Two lip seals at each end of an oil-filled track roller need a surface to run on, between the roller's bearing and the side plate; 480 are needed a year. Measured outward from the bearing's face, the seals (30 mm shaft, 52 mm outside) occupy 2 to 9 and 9 to 16 mm, with lips at 4 and 14, the roller's 52 mm bore ends at 19, and the plate stands at 28. The part sits still on a 20 mm axle with an O-ring in it at 11 mm, and an M10 end bolt clamps it against the bearing's inner ring (28.6 mm outside) while the roller turns at up to 56 r/min in gritty water at 1.5 bar.

Grit under a lip wears a groove, so the running surface must be hard and must not rust: 420 stainless, turned, hardened, then plunge-ground at 30 mm. A separate sleeve also means that a worn land doesn't scrap the axle.

The inner end starts at 27.3 mm and opens at 25° to full size in 2.9 mm. That cone spreads the lips during fitting and ends before the first lip at 4 mm. The small end also bears only on the bearing's inner ring.

A 2 mm collar of 51 mm diameter stands just outside the seals, flush with the roller's end. It leaves 0.5 mm all round in the 52 mm bore, so coarse grit stays out. The 20.2 mm bore slides over the axle and still squeezes the O-ring. At 28 mm long, the sleeve passes the bolt's clamping force straight from plate to bearing.

The part in OpenSCAD (millimetres):

```openscad
// Roller sleeve.

$fn = 96;

BEARING_6204 = [20, 28.6, 47, 14];  // bore, inner ring, outside, width
SHAFT_NOSE = 27.3;
SHAFT_CONE = 25;
LEAD = 0.5;
FRAME_U = 70;  // inner faces of the side plates
WHEEL_U = 61;
WHEEL_SEAT_U = 28;
LAND_D = 30;
SHIELD_D = 51;  // a collar on each sleeve keeps grit off the seals
SHIELD_T = 2;

function cone_length(large, small, angle) = (large - small) / 2 / tan(angle);

// Of the cone that opens a seal's lip onto a shaft.
nose_length = cone_length(LAND_D, SHAFT_NOSE, SHAFT_CONE);

SLEEVE_U = WHEEL_SEAT_U + BEARING_6204[3];
span = FRAME_U;

bore = BEARING_6204[0] + 0.2;
collar = WHEEL_U - SLEEVE_U;
length = span - SLEEVE_U;

module sleeve() {
    rotate_extrude()
        polygon([
            [bore / 2, LEAD],
            [bore / 2 + LEAD, 0],
            [SHAFT_NOSE / 2, 0],
            [LAND_D / 2, nose_length],
            [LAND_D / 2, collar - SHIELD_T],
            [SHIELD_D / 2, collar - SHIELD_T],
            [SHIELD_D / 2, collar],
            [LAND_D / 2, collar],
            [LAND_D / 2, length - LEAD],
            [LAND_D / 2 - LEAD, length],
            [bore / 2 + LEAD, length],
            [bore / 2, length - LEAD]
        ]);
}

sleeve();
```
